Three quartz heater tubes lie along the floor of an oven tray, and this part holds one end of all three. The same part serves the other end, so we need 800 a year.

Measure z from the tray's floor and y from its centreline. The tubes' axes are at y −70, 0 and 70, z 15. Each tube weighs 130 g and ends in a ceramic collar of 18 diameter, followed by a neck of 11. The collar's face stands 1.5 short of the bracket, to let the tube grow. The tubes must lift straight out for replacement; a separate cover keeps them down. Beyond each bracket a brass link joins the three tubes' terminals, and it comes off first.

The tray's side walls are 214 apart, and that cover lies at z 40.4. At y 93, z 18 the bracket also carries a sensor pocket with an M8 thread, fixed by a nut. Expect 300 °C and no forced cooling.

Weight is trivial here; heat and replacement decide the shape. The bracket is an angle of 1 mm stainless 430, laser cut and folded, left bare because paint would burn. Its 21 mm foot is welded to the tray.

Each neck lies in a slot 11.5 mm wide, open at the top, so once the links are off, a tube lifts out while its neighbours stay in place. The round bottom of the slot is centred at z 15; the 11 mm neck rests on it with its axis 0.25 mm lower, at z 14.75. The 18 mm collar cannot pass the slot, so the upright also stops the tube endways once its 1.5 mm of play is used up.

The upright ends at z 37.9, 2.5 mm below the cover. At 210 mm the bracket is 2 mm clear of each tray wall. An 8.4 mm hole takes the sensor pocket. It is cut in every bracket, so one part fits both ends.

The part in OpenSCAD (millimetres):

```openscad
// Heater bracket. Here z = 0 lies 132 below the tray's floor.

$fn = 96;

SHEET = 1;
BRACKET_T = 1.5;
PITCH = 12.7;
LINK_H = 10.3;
TEETH = 14;
AXLE_Z = 149;
TRAY_W = 216;
PAN_Z = 120;
PAD = 10;
TAB = 21;
LOWER_HEATERS = [[-70, 147], [0, 147], [70, 147]];
NECK_D = 11;
PROBE_HOLE = 8.4;
LOWER_BULB_AT = [93, 150];

function pitch_radius(teeth) = PITCH / 2 / sin(180 / teeth);

TRACK_Z = AXLE_Z + pitch_radius(TEETH) - LINK_H / 2;
CROSS_Z = TRACK_Z - BRACKET_T - SHEET;
TRAY_Z = PAN_Z + SHEET + PAD;

floor = TRAY_Z + SHEET;
top = CROSS_Z;

neck_w = NECK_D + 0.5;

function arc(centre, r, from, to, steps = $fn / 4) = [
    for (i = [0 : steps])
        let (a = from + (to - from) * i / steps)
            centre + r * [cos(a), sin(a)]
];

// Folded sheet: the inside radius of the bend is the sheet thickness
module folded_sheet() {
    bend = [-SHEET, floor + 2 * SHEET];
    rotate([90, 0, 0])
        linear_extrude(TRAY_W - 6, center = true)
            polygon(concat(
                [[SHEET - TAB, floor]],
                arc(bend, 2 * SHEET, -90, 0),
                [[SHEET, top], [0, top]],
                arc(bend, SHEET, 0, -90),
                [[SHEET - TAB, floor + SHEET]]
            ));
}

// Extrudes a profile drawn in y and z through the upright sheet
module through_sheet() {
    rotate([90, 0, 90])
        linear_extrude(4 * SHEET, center = true)
            children();
}

difference() {
    folded_sheet();

    // Open slots for the heater necks
    for (p = LOWER_HEATERS)
        through_sheet()
            hull() {
                translate(p) circle(d = neck_w);
                translate([p[0], top]) circle(d = neck_w);
            }

    // Hole for the sensor pocket
    through_sheet()
        translate(LOWER_BULB_AT) circle(d = PROBE_HOLE);
}
```
